This sheet is repeated to build a 55 mm high ring rotor that runs between two toothed stators, one with a 114.24 mm bore and one 99.76 mm outside, with 0.12 mm of air on each side. Both stators have teeth every 2.4°, parted by notches 1.37 mm wide (outer) and 1.2 mm wide (inner), and the rotor must carry flux straight across from one to the other at up to 3 rev/s and 39 N m for the whole stack. A hub holds the stack by twelve M3 screws in 3.5 mm insulating sleeves on a 107 mm circle, and by three 3 mm dowels on the same circle at 15°, 135° and 255° from a screw. Yearly need: 110,000 sheets.

Teeth at 2.4° pass 450 times a second at full speed, so solid iron would heat up. The sheet is 0.5 mm M400-50A with an insulating bonding varnish. At 110,000 a year it is stamped.

The ring measures 114 mm outside and 100 mm inside. It has 150 teeth on each face, lined up in angle so that flux crosses by the shortest way. The notches copy the stators' widths and are 0.85 mm deep, with round roots.

Between the notch roots 5.3 mm of iron remains. The 3.6 mm screw holes sit in its middle and leave 0.85 mm on each side, which is the narrowest place. They clear the sleeves by 0.1 mm on the diameter. Three 2.98 mm holes grip the dowels and are reamed in the bonded stack. The die leaves 0.2 mm a side on the teeth, and grinding on the hub removes it to true both gaps.

CAD program (CadQuery, mm):

```python
"""Rotor lamination."""

from math import cos, radians, sin
import cadquery as cq

DOWEL_D = 3
DOWEL_SEAT = DOWEL_D - 0.02  # for a pressed end
LOAD_ANGLE = 35.5
OUTPUT_SCREW_ANGLE = LOAD_ANGLE - 15
TIE_PCD = 107
TIE_HOLE = 3.6
TEETH = 150
SHEET = 0.5
ROTOR_ID = 100
ROTOR_D = 114
GAP = 0.12
TOOTH_H = 0.85
OUTER = dict(gap=ROTOR_D / 2 + GAP, shoe=59.8, floor=70.5, pole=11, mouth=4.55, notch=1.37, lips=2.4)  # radii and widths
INNER = dict(gap=ROTOR_ID / 2 - GAP, shoe=47.7, floor=35, pole=9, mouth=4, notch=1.2, lips=2)


def polar(r, angle):
    return r * cos(radians(angle)), r * sin(radians(angle))


def circle_of(pcd, count, first=0):
    return [polar(pcd / 2, first + 360 * k / count) for k in range(count)]


TIE_HOLES = circle_of(TIE_PCD, 12)
ROTOR_DOWELS = circle_of(TIE_PCD, 3, LOAD_ANGLE - OUTPUT_SCREW_ANGLE)  # a north and a south pole lie between two dowels, so they link no flux

sheet = cq.Workplane("XY").circle(ROTOR_D / 2).circle(ROTOR_ID / 2).extrude(SHEET)
for d, stator in ((ROTOR_D, OUTER), (ROTOR_ID, INNER)):
    sheet = sheet.polarArray(d / 2, 0, 360, TEETH).slot2D(2 * TOOTH_H, stator["notch"]).cutBlind(SHEET)
sheet = sheet.pushPoints(TIE_HOLES).circle(TIE_HOLE / 2).cutBlind(SHEET)
sheet = sheet.pushPoints(ROTOR_DOWELS).circle(DOWEL_SEAT / 2).cutBlind(SHEET)

result = sheet
```
